A free-turning roller sits between two fixed aluminium tabs in a robot wheel. A 1.6 mm threaded axle with a nut at each end pulls the tabs together. This part must keep that pull off the roller and give it something to turn on.

- The tabs' inner faces are 30.6 mm apart; their holes are 1.7 mm.
- The roller has two PTFE-lined bushes with a 3 mm bore. They lie between 11.65 and 14.65 mm from the middle on each side.
- A PTFE washer, 2.7 x 6 x 0.5 mm, belongs against each tab. It should stay on by itself, so that the roller can be handled as a unit.
- The nuts pull with 310 N. The tabs yield at about 190 MPa.
- The roller carries 41 N, or 82 N when the base rocks; floors are sometimes mopped.
- 64,000 a year.

A tube between the tabs takes the nuts' pull, and its outside is the journal. Length alone then sets the roller's end play, not the nut torque. Stainless 304 stands the wet floor and gives the lined bushes a clean surface to run on.

It is 30.6 mm long with a 1.7 mm bore for the axle. The outside is ground centreless to 2.96 mm, 0.04 mm under the bushes' bore.

Each end steps down to 2.75 mm for 0.6 mm. The washer's 2.7 mm bore grips that step, and its 0.5 mm thickness fits the step's length with 0.1 mm to spare. The full diameter still reaches 14.7 mm from the middle, just past the end of each bush when the roller is centred.

A 0.1 mm chamfer leads the washer on. It leaves an end ring of 2.8 mm², so 310 N presses on the tab with 110 MPa, which the aluminium bears.

The model, in build123d:

```python
"""Roller sleeve. The roller's journal, and the spacer between its two tabs. Each end is stepped for a thrust washer."""

from build123d import *

TAB_REACH = 15.3  # the roller's middle to each tab
RUN = 0.04
ROLLER_BUSH = (3, 4.5, 3)
WASHER, WASHER_GRIP = (2.7, 6, 0.5), 0.05  # PTFE: bore, outside, thickness; it is pushed on the sleeve's end and stays there
SLEEVE_D, SLEEVE_L = ROLLER_BUSH[0] - RUN, 2 * TAB_REACH
SLEEVE_END_D, SLEEVE_END_L, SLEEVE_EDGE = WASHER[0] + WASHER_GRIP, 0.6, 0.1
AXLE_HOLE = 1.7

bore, step, end, c = AXLE_HOLE / 2, SLEEVE_END_D / 2, SLEEVE_L / 2, SLEEVE_EDGE
with BuildPart() as sleeve:
    with BuildSketch(Plane.XZ):
        Polygon((bore, 0), (SLEEVE_D / 2, 0), (SLEEVE_D / 2, end - SLEEVE_END_L), (step, end - SLEEVE_END_L), (step, end - c), (step - c, end), (bore, end), align=None)
        mirror(about=Plane.XZ)
    revolve(axis=Axis.Z)

result = sleeve.part
```
